- Wheel ahead of a servo's last gear stage, driven at 22:8; it turns a toothed shaft with 0.38 N·m at stall, 280 rpm.
- Datum: the wheel's lower face.
- Its driver has 8 teeth, module 0.3, 25°, tip Ø3.21, at centres of 4.45, and reaches up to 1.85.
- The shaft has 9 teeth, module 0.3, with tops ground to 3.00 from 0 to 1.85 and full height below 0.
- On the other side, 4.8 away, stands the output shaft: a waist of Ø2.7 with R0.3 at its ends, between a wheel whose top is at -0.1 and a collar at 1.95.
- Case walls are 3.6 from the axis.
- The hole cannot be ground after hardening.
- Greased; 4,000 a year.

Room decides this wheel. The waist leaves a radius of 4.8 - 1.35 = 3.45, so the tip diameter is 6.78 and the gap 0.06. The tooth ends are chamfered by 0.1; without that, the corners would touch the waist's R0.3 at both ends.

It has 22 teeth of module 0.3 and a face of 1.85, all the height there is with 0.1 free above and below. At stall the teeth carry 0.38 / 0.00299 = 127 N, more with the mesh's losses.

The hole is broached to the shaft's nine teeth and is 2.99 across, so it sits tight on the ground tops while the flanks carry the torque. About 1.2 of steel is left between hole and tooth roots.

I choose wrought 16MnCr5 for this load. The blank is turned from bar, broached, hobbed on the finished hole so that teeth and hole run true, and case-hardened.

The part in build123d (millimetres):

```python
"""Fourth gear."""

from math import acos, atan2, cos, hypot, pi, radians, sin, tan
from typing import NamedTuple
from build123d import *

EDGE = 0.1


class Gear(NamedTuple):
    module: float
    teeth: int
    shift: float
    tip_d: float
    backlash: float = 0
    pressure: float = 25

    @property
    def root_d(self):
        return self.module * (self.teeth - 2.5 + 2 * self.shift)


PINIONS = [Gear(0.15, 10, 0.55, 1.95, pressure=20), Gear(0.15, 12, 0.55, 2.24), Gear(0.2, 9, 0.5, 2.33),
           Gear(0.3, 8, 0.5, 3.21, 0.006), Gear(0.3, 9, 0.75, 3.61, 0.006)]
WHEELS = [Gear(0.15, 45, -1.01, 6.73, 0.035, 20), Gear(0.15, 43, -1.03, 6.44, 0.035), Gear(0.2, 32, -0.74, 6.5, 0.035),
          Gear(0.3, 22, -0.66, 6.78, 0.012), Gear(0.3, 22, -0.22, 7.08, 0.006)]
ROOT_BLEND = 0.3  # the tip radius of the basic rack, in modules
FACES = [0.4, 0.5, 1, 1.85, 3.3]
STUBS, PRESS = {3: 2.6, 4: 3}, 0.01  # under its wheel, a pinion's teeth are ground to stubs that suit the hardened hole
BROACH_PILOTS = {3: 2, 4: 2.45}


def polar(r, angle):
    return r * cos(angle), r * sin(angle)


def teeth(gear, over=0.0):
    """The outline of a spur gear with a tooth on +x, over larger across its tips: involute flanks, and the roots that the basic rack rolls out."""
    pressure, pitch_r, step = radians(gear.pressure), gear.module * gear.teeth / 2, 2 * pi / gear.teeth
    base_r, root_r, tip_r = pitch_r * cos(pressure), gear.root_d / 2, (gear.tip_d + over) / 2
    thick = gear.module * (pi / 2 + 2 * gear.shift * tan(pressure)) - gear.backlash
    blend = ROOT_BLEND * gear.module
    sunk = pitch_r - root_r - blend
    aside = thick / 2 + sunk * tan(pressure) + blend / cos(pressure)

    def on_root(slope):
        along = sunk / tan(slope)
        u, v = along + blend * cos(slope), pitch_r - sunk - blend * sin(slope)
        return hypot(u, v), (aside + along) / pitch_r - atan2(u, v)

    def on_flank(r):
        roll = acos(base_r / r)
        return r, thick / (2 * pitch_r) + tan(pressure) - pressure - tan(roll) + roll

    root = [on_root(pressure + (pi / 2 - pressure) * t) for t in (0, 0.2, 0.55)]
    flank = [root[0], *[on_flank(root[0][0] + (tip_r - root[0][0]) * t) for t in (0.2, 0.55, 1)]]
    gap = [*root, (root_r, step / 2), *[(r, step - a) for r, a in root[::-1]]]
    edges = []
    for mid in (k * step for k in range(gear.teeth)):
        for curve, way in ((flank, -1), (flank, 1), (gap, 1)):
            edges.append(Edge.make_spline([Vector(polar(r, mid + way * a)) for r, a in curve]))
        edges.append(Edge.make_three_point_arc(*(polar(tip_r, mid + way * flank[-1][1]) for way in (-1, 0, 1))))
    outline = Face(Wire.combine(edges)[0])
    return outline if outline.normal_at().Z > 0 else -outline


def turned(corners):
    """A solid of revolution through corners of diameter and height; a third size rounds the corner."""
    with BuildPart(mode=Mode.PRIVATE) as blank:
        with BuildSketch(Plane.XZ) as section:
            Polygon((0, corners[0][1]), *[(d / 2, z) for d, z, *_ in corners], (0, corners[-1][1]), align=None)
            for d, z, r in (corner for corner in corners if len(corner) == 3):
                fillet(section.vertices().sort_by_distance((d / 2, z))[0], r)
        revolve(axis=Axis.Z)
    return blank.part


def rim(gear, foot, top):
    """The corners of a gear's blank, with the ends of its teeth chamfered."""
    return [(gear.tip_d - 2 * EDGE, foot), (gear.tip_d, foot + EDGE), (gear.tip_d, top - EDGE), (gear.tip_d - 2 * EDGE, top)]


def stub_hole(k):
    """The hole of the wheel on pinion k: the pinion's own teeth, tight on their ground tops."""
    with BuildSketch(mode=Mode.PRIVATE) as hole:
        add(teeth(PINIONS[k]._replace(tip_d=STUBS[k] - PRESS)))
        Circle(BROACH_PILOTS[k] / 2)
    return hole.sketch


with BuildPart() as wheel:
    add(turned(rim(WHEELS[3], 0, FACES[3])))
    extrude(teeth(WHEELS[3], EDGE / 4), amount=FACES[3], mode=Mode.INTERSECT)
    extrude(stub_hole(4), amount=FACES[3], dir=(0, 0, 1), mode=Mode.SUBTRACT)

result = wheel.part
```
